Grippers bolt to this part at the end of a 10 kg robot arm. Its front face follows ISO 9409-1-50-4-M6: four M6 threads on Ø50, a 6 mm dowel hole on the same circle, a 31.5 H7 recess and a 63 h7 spigot. Measured back from that face, a Ø75 ring closes it at 28 mm, with a Ø49.9 pilot 2 mm long and nine M3 screws on Ø61 (36° apart, one place empty). Inside, it houses a Ø48 circuit board on three M2.5 screws on Ø40, with its underside 15.5 mm from the face, and two coiled wire tails above it. An M8×0.5 panel connector with a Ø13 seat looks out sideways at 20.5 mm, on the dowel's side, seated 36.5 mm from the axis. The payload's centre lies up to 80 mm ahead; a hard stop gives 65 N m of twist. Splash-proof, 1,500 a year.

The standard settles the front, so the work lies in finding room behind it. The part is a cup, turned from 6061, then milled and drilled, and anodised because grippers are changed on it often.

The body is Ø75, in line with the closing ring. A Ø50 room opens to the rear and takes the ring's pilot. Its floor lies 12.5 mm from the face: the recess is 8 mm deep, which leaves a web of 4.5 mm in the middle. The M6 holes are drilled 8.7 mm deep and stay closed, so nothing leaks in through them.

The board stands 3 mm off the floor, on spacers. Above it, about 11 mm remain for the wire tails.

The wall round the room is 12.5 mm thick. It holds the nine M3 threads and, on the side, the connector's thread with a flat seat for its seal. Nine M3 screws hold 9 × 2.2 kN × 0.15 × 30.5 mm = 91 N m by friction, over the 65 asked.

The seam against the closing ring is metal on metal, and left bare it would let splashes in to the board. Once the nine screws are tight, a bead of silicone sealant therefore fills the groove that this part's 0.4 mm chamfer forms with the ring's, all round the outside. It is a neutral-cure grade, which gives off no acid beside the board. Whoever opens the seam later cuts the bead, and lays a new one after closing it. The clamped faces stay dry and keep their friction.

CAD program (CadQuery, mm):

```python
"""Tool flange. Its front face lies at z = -35 and looks toward -z; z = 0 is the floor of the recess in the closing ring's rear. Dowel and connector are on the +x side."""

import math
import cadquery as cq

TOOL_LENGTH = 94
PITCH = {2: 0.4, 2.5: 0.45, 3: 0.5, 4: 0.7, 5: 0.8, 6: 1}  # ISO metric coarse
EDGE = 0.4
BOARD_T = 1.6

# coupling
d, t, count, r = 75, 5.5, 10, 30.5
out = 53.5

# tool
circle, screw, depth, dowel = 50, 6, 6, 6
recess, recess_depth = 31.5, 8
spigot, spigot_length = 63 - 0.02, 7
body_t, room, floor_z = 7, 50, -22.5
socket_z, socket_face, socket_spot = -14.5, 36.5, 13
board_r, board_screw, lift = 20, 2.5, 3
face_z = -TOOL_LENGTH + out + t


def polar(r, degrees):
    return r * math.cos(math.radians(degrees)), r * math.sin(math.radians(degrees))


def circle_of(r, count, start=None):
    """Evenly spaced points; they straddle the x axis unless a start angle is given."""
    return [polar(r, (180 / count if start is None else start) + n * 360 / count) for n in range(count)]


def above(z):
    return cq.Plane((0, 0, z), (1, 0, 0), (0, 0, 1))


def below(z):
    return cq.Plane((0, 0, z), (1, 0, 0), (0, 0, -1))


def holes(plane, spots, d, depth, pitch=0, reamed=False):
    """Like blind holes that start on a plane and run against its normal."""
    drilled = depth + 1.7 * pitch + (1 if reamed else 0)
    core = cq.Workplane(plane).pushPoints(spots).circle((d - (pitch or 0.2)) / 2).extrude(-drilled)
    return cq.Workplane(plane).pushPoints(spots).circle(d / 2).extrude(-depth).union(core)


def tapped(plane, spots, d, grip):
    """Blind threads for screws that go in by grip."""
    return holes(plane, spots, d, round(grip + 1.7 * PITCH[d], 1), PITCH[d])


def tool_flange_outline():
    """The outer chamfer at the rear forms a groove with the closing ring's, for the seam's bead of sealant."""
    step_z = face_z + spigot_length
    return [
        (0, face_z + recess_depth),
        (recess / 2, face_z + recess_depth),
        (recess / 2, face_z + EDGE),
        (recess / 2 + EDGE, face_z),
        (spigot / 2 - 0.8, face_z),
        (spigot / 2, face_z + 0.8),
        (spigot / 2, step_z),
        (d / 2 - 1.5, step_z),
        (d / 2, step_z + 1.5),
        (d / 2, -body_t - EDGE),
        (d / 2 - EDGE, -body_t),
        (room / 2 + EDGE, -body_t),
        (room / 2, -body_t - EDGE),
        (room / 2, floor_z),
        (0, floor_z),
    ]


screws = holes(below(face_z), circle_of(circle / 2, 4), screw, depth + 1, PITCH[screw])
dowel_hole = holes(below(face_z), [(circle / 2, 0)], dowel, depth, reamed=True)
body = tapped(above(-body_t), circle_of(r, count, 0)[1:], 3, 12.2 - body_t)
board = tapped(above(floor_z), circle_of(board_r, 3), board_screw, 8 - BOARD_T - lift)

socket_plane = cq.Plane((socket_face + 1, 0, socket_z), (0, 1, 0), (1, 0, 0))
socket = (
    cq.Workplane(socket_plane)
    .circle(8 / 2)
    .extrude(-((d - room) / 2 + 0.5))
    .union(cq.Workplane(socket_plane).circle(socket_spot / 2).extrude(-1))
)

result = (
    cq.Workplane("XZ")
    .polyline(tool_flange_outline())
    .close()
    .revolve(360, (0, 0, 0), (0, 1, 0))
    .cut(screws)
    .cut(dowel_hole)
    .cut(body)
    .cut(board)
    .cut(socket)
)
```
